A small handwheel is cranked by a grip that spins on its own axle, and this is the axle. It fixes into an M8 hole tapped through the wheel's 17 mm thick iron rim and must not stand out at the back. The grip is a steel sleeve 24 mm long: from the rim, a 10.1 mm bore for 19.4 mm, then a 13.4 mm counterbore to its end. It must turn freely without coming off, and nothing may project into the palm. The hand pushes with up to 100 N, in oil and coolant. 600 a year.

What the grip needs is a journal with a shoulder at one end and a head at the other, so I turn a shoulder screw from free-cutting steel and brass plate it.

The 10 mm journal is 20 mm long, 0.6 mm more than the grip's plain bore, so the grip stays free when the screw is tight against the rim. The head, 13 mm across and 4 mm high, sits in the counterbore. It ends 24 mm from the rim, no further out than the grip itself, so the palm meets no edge. A slot 1.5 mm wide and 2 mm deep takes a screwdriver.

The M8 end is 15.5 mm long and stops 1.5 mm short of the rim's back. Its run-out groove is 6 mm in diameter, right at the rim, and is the weakest section. 100 N at the grip's middle, 12 mm out, bends it at 1,200 / 21 = 57 MPa.

The part in CadQuery (millimetres):

```python
"""Grip axle."""

import cadquery as cq

GRIP_M = 8
AXLE_D = 10
AXLE_HEAD = (13, 4)
AXLE_L = 20
AXLE_IN = 15.5
AXLE_SLOT = (1.5, 2)
PITCH = {4: 0.7, 5: 0.8, 6: 1, 8: 1.25, 10: 1.5}  # ISO 261


def relief(m, pitch):
    """Diameter and width of the groove in which a thread runs out."""
    return m - 1.6 * pitch, 2 * pitch


def axle_section():
    """The half section of the axle, with the run-out groove at the shoulder."""
    d, height = AXLE_HEAD
    top = AXLE_L + height
    groove_d, width = relief(GRIP_M, PITCH[GRIP_M])
    return [
        (0, -AXLE_IN),
        (GRIP_M / 2 - 0.8, -AXLE_IN),
        (GRIP_M / 2, -AXLE_IN + 0.8),
        (GRIP_M / 2, -width),
        (groove_d / 2, -width),
        (groove_d / 2, 0),
        (AXLE_D / 2, 0),
        (AXLE_D / 2, AXLE_L),
        (d / 2, AXLE_L),
        (d / 2, top - 0.5),
        (d / 2 - 0.5, top),
        (0, top),
    ]


slot_width, slot_depth = AXLE_SLOT
slot = (
    cq.Workplane("XY", origin=(0, 0, AXLE_L + AXLE_HEAD[1] - slot_depth))
    .box(2 * AXLE_D, slot_width, slot_depth, centered=(True, True, False))
)

axle = (
    cq.Workplane("XZ")
    .polyline(axle_section())
    .close()
    .revolve(360, (0, 0), (0, 1))
    .cut(slot)
)

result = axle
```
